Two of these rods keep a cylinder's tool plate straight. Positions are from the cylinder's rear face, z forward, with the plate retracted.

- Plain bush: 20 bore, z = 13 to 53; behind it a 21 mm clearance hole, open at the rear
- Plate: the rod's front end sits at z = 65.5 in a 20.15 recess
- Bolt from the plate side, entering 17.5 mm: 11.8 shoulder for 2 mm, a cone to 3.5, M10 thread from 5
- The bolt is tightened to 21.6 N m with the rod already in its bush, so only the rear end can be reached to hold it
- Travel 25.4 mm forward
- 123 N sideways, 44.9 mm beyond the bush at full travel; the bush should be filled all the way
- No more than 20 mm behind the rear face
- 20,000 a year

To fill the bush at full travel, the rod must start well behind the rear face. At 79.5 long it stands out 14 mm when retracted. Fully out, its tail is at z = 11.4 and its lead ends at 12.3, still behind the bush.

The material is C45, sawn from ground bar, finish-ground and hard chromed, as it slides for its whole life. Bending at the bush mouth is 123 x 44.9 / 785 = 7 MPa.

The plate end has a 12 mm pilot, 6 deep, for the bolt's shoulder. The M10 thread runs from there to 22 mm. The bolt's own thread starts at 5, so its plain part never reaches the rod's thread.

A hexagon socket in the tail, 8.1 across and 10 deep, takes an 8 mm key. It is drilled 8.5 first, so the broach cuts only the corners.

The part in FreeCAD (millimetres):

```python
"""Guide rod, z forward from its tail, which is 14 mm behind the cylinder's rear face when retracted."""

import FreeCAD as App
import Part
from FreeCAD import Vector
from math import cos, radians, sin, tan

CLOSED_L = 72.5  # rear face to tool face, retracted; the machine must guard the closing gap under the plate
GUIDE_BORE = 20
EDGE = 0.3  # edge break
SEAL_RAMP = 30  # degrees, wherever a seal or a bush is pushed over an edge
RAMP_L = 0.9
RAMP_RISE = RAMP_L * tan(radians(SEAL_RAMP))
DRILL_POINT = 140
M10 = (10, 1.5, 8.5, 10.6)
PLATE_T = 8
PLATE_Z = CLOSED_L - PLATE_T  # retracted
GUIDE_CBORE_DEPTH = 4.5
GUIDE_SUNK = 1
GUIDE_GRIP = PLATE_T - GUIDE_CBORE_DEPTH - GUIDE_SUNK
GUIDE_HOLE = 12
SHOULDER_L = 4.5
SHOULDER_CONE = 1.5
GUIDE_BOLT_PLAIN = SHOULDER_L + SHOULDER_CONE + M10[1]
BOLT_KEY = 8
GUIDE_D = GUIDE_BORE - 0.07  # f7 once chromed
GUIDE_TAIL = 14  # past the rear face when retracted, so that the rod fills its bush at full stroke
GUIDE_L = GUIDE_TAIL + PLATE_Z + GUIDE_SUNK
GUIDE_PILOT_DEPTH = GUIDE_BOLT_PLAIN - GUIDE_GRIP + 1  # the bolt's plain shank ends above the rod's thread
GUIDE_TAPPED, GUIDE_DRILLED = 22, 25
TAIL_KEY, TAIL_KEY_DEPTH = BOLT_KEY + 0.1, 10  # an ISO 2936 key holds the rod from the rear against its bolt
TAIL_HOLE, TAIL_DRILLED = M10[2], 13


def point_length(d):
    """Height of a drill's cone."""
    return d / 2 / tan(radians(DRILL_POINT / 2))


def drilled(d, depth):
    """What a drill takes out, down from z = 0."""
    point = point_length(d)
    hole = Part.makeCylinder(d / 2, depth, Vector(0, 0, -depth))
    return hole.fuse(Part.makeCone(0, d / 2, point, Vector(0, 0, -depth - point)))


def tapped(thread, full, depth, start=0):
    """What drill, countersink and tap take out, down from z = 0; the thread begins at start."""
    major, _, core, sink = thread
    sink_depth = (sink - major) / 2
    thread_hole = Part.makeCylinder(major / 2, full - start, Vector(0, 0, -full))
    countersink = Part.makeCone(major / 2, sink / 2, sink_depth, Vector(0, 0, -start - sink_depth))
    return drilled(core, depth).multiFuse([thread_hole, countersink]).removeSplitter()


rod = Part.makeCone(GUIDE_D / 2 - RAMP_RISE, GUIDE_D / 2, RAMP_L)
rod = rod.fuse(Part.makeCylinder(GUIDE_D / 2, GUIDE_L - RAMP_L, Vector(0, 0, RAMP_L))).removeSplitter()
rod = rod.cut(Part.makeCylinder(GUIDE_HOLE / 2, GUIDE_PILOT_DEPTH, Vector(0, 0, GUIDE_L - GUIDE_PILOT_DEPTH)))
rod = rod.cut(tapped(M10, GUIDE_TAPPED, GUIDE_DRILLED, GUIDE_PILOT_DEPTH).translated(Vector(0, 0, GUIDE_L)))
rod = rod.makeChamfer(EDGE, [e for e in rod.Edges if e.CenterOfMass.z > GUIDE_L - 0.01])

# Hexagon socket in the tail
rod = rod.cut(drilled(TAIL_HOLE, TAIL_DRILLED).rotated(Vector(0, 0, 0), Vector(1, 0, 0), 180))
rod = rod.cut(Part.makeCone(M10[3] / 2, 0, M10[3] / 2))
corner_r = TAIL_KEY / 2 / cos(radians(30))
corners = [Vector(corner_r * cos(radians(60 * i)), corner_r * sin(radians(60 * i)), 0) for i in range(6)]
hexagon = Part.Face(Part.makePolygon(corners + [corners[0]]))
rod = rod.cut(hexagon.extrude(Vector(0, 0, TAIL_KEY_DEPTH)))

result = rod.removeSplitter()
Part.show(result)
```
